An ISO-K 100 clamp joint connects a vacuum elbow to its pumping line. This is the elbow's half of that joint. All depths are measured back from the seal face.

- Envelope by ISO 1609: 130 mm outside, 12 mm thick.
- A centring ring locates in a 102.2 mm bore and reaches about 2 mm in. Its O-ring lies on the flat face around it.
- Claws hook into the back between 115 and 125 mm diameter, 2 mm deep.
- A 3 mm wire ring sits half sunk in the rim, centred 5 mm back, to retain a loose collar.
- The elbow's tube is 304L, 101.6 mm outside (101.98 mm at most) with a 97.4 mm bore. Its square end sits 6.5 mm back.
- Eight claws share a parting load of up to about 1,425 N at 1.5 bar over atmosphere, which also calls for an outer support ring round the O-ring.
- High vacuum, 150 °C bake-out, no trapped gas; 200 pieces a year.

Most of the outside belongs to the standard, so my choices are in the middle, where the tube joins. I make the centring recess 4.5 mm deep. That leaves a 2 mm shoulder in front of the tube, close to its 2.1 mm wall, and the two fuse without filler. The weld is inside the bore, about 4.5 mm behind the centring ring's lip and near mid-thickness, so its shrinkage does little to tilt the seal face.

The socket is 102.1 mm across to take the largest tube, and its gap stays open to the air. The shoulder's bore matches the tube's 97.4 mm.

Pressure puts up to about 1,425 / 8 = 178 N on each claw. The tightening force of its screw comes on top and is much larger, so the screws are set by the clamp maker's torque, not by this figure. About 4 mm of metal remains between the claw groove and the half-round wire groove.

The flange is 304L, turned from hollow bar in two chuckings, the claw groove in the first along with the socket. Recess and seal face are cut last, in one chucking, so they run true to each other.

CAD program (CadQuery, mm):

```python
"""Clamp flange. The seal face lies on z = 0, and the socket opens upward."""

import cadquery as cq

EDGE = 0.5  # chamfer on rims and socket mouths
BREAK = 0.3  # chamfer on the recess mouth and the claw groove
TUBE_D = 101.6
WALL = 2.1
BORE = TUBE_D - 2 * WALL
SOCKET_D = TUBE_D + 0.5  # takes tube at its upper limit, 0.38 over size
LIP = 2  # the shoulder that stops the tube, thin enough to fuse with its wall
CLAMP_D = 130
CLAMP_T = 12
RECESS_D = 102.2  # takes the centring ring
RECESS_DEPTH = 4.5
CLAW_OUTER_D = 125
CLAW_INNER_D = 115
CLAW_DEPTH = 2
WIRE_D = 3  # half-round rim groove for the retaining ring of a bolt collar
WIRE_Z = 5  # from the seal face
CLAMP_SEAT = RECESS_DEPTH + LIP

flange = cq.Workplane("XY").circle(CLAMP_D / 2).extrude(CLAMP_T).edges("%CIRCLE").chamfer(EDGE)

# bore and weld socket
flange = (
    flange.faces(">Z")
    .workplane()
    .cboreHole(BORE, SOCKET_D, CLAMP_T - CLAMP_SEAT)
    .faces(">Z")
    .edges(cq.selectors.RadiusNthSelector(0))
    .chamfer(EDGE)
)

# centring recess
flange = (
    flange.cut(cq.Workplane("XY").circle(RECESS_D / 2).extrude(RECESS_DEPTH))
    .faces("<Z")
    .edges(cq.selectors.RadiusNthSelector(0))
    .chamfer(BREAK)
)

# claw groove
claw_groove = (
    cq.Workplane("XY", origin=(0, 0, CLAMP_T))
    .circle(CLAW_OUTER_D / 2)
    .circle(CLAW_INNER_D / 2)
    .extrude(-CLAW_DEPTH)
)
flange = (
    flange.cut(claw_groove)
    .faces(">Z")
    .edges("%CIRCLE")
    .filter(lambda e: CLAW_INNER_D - 1 < 2 * e.radius() < CLAW_OUTER_D + 1)
    .chamfer(BREAK)
)

# rim groove
rim_groove = (
    cq.Workplane("XZ")
    .moveTo(CLAMP_D / 2, WIRE_Z)
    .circle(WIRE_D / 2)
    .revolve(360, (0, 0, 0), (0, 1, 0))
)

result = flange.cut(rim_groove)
```
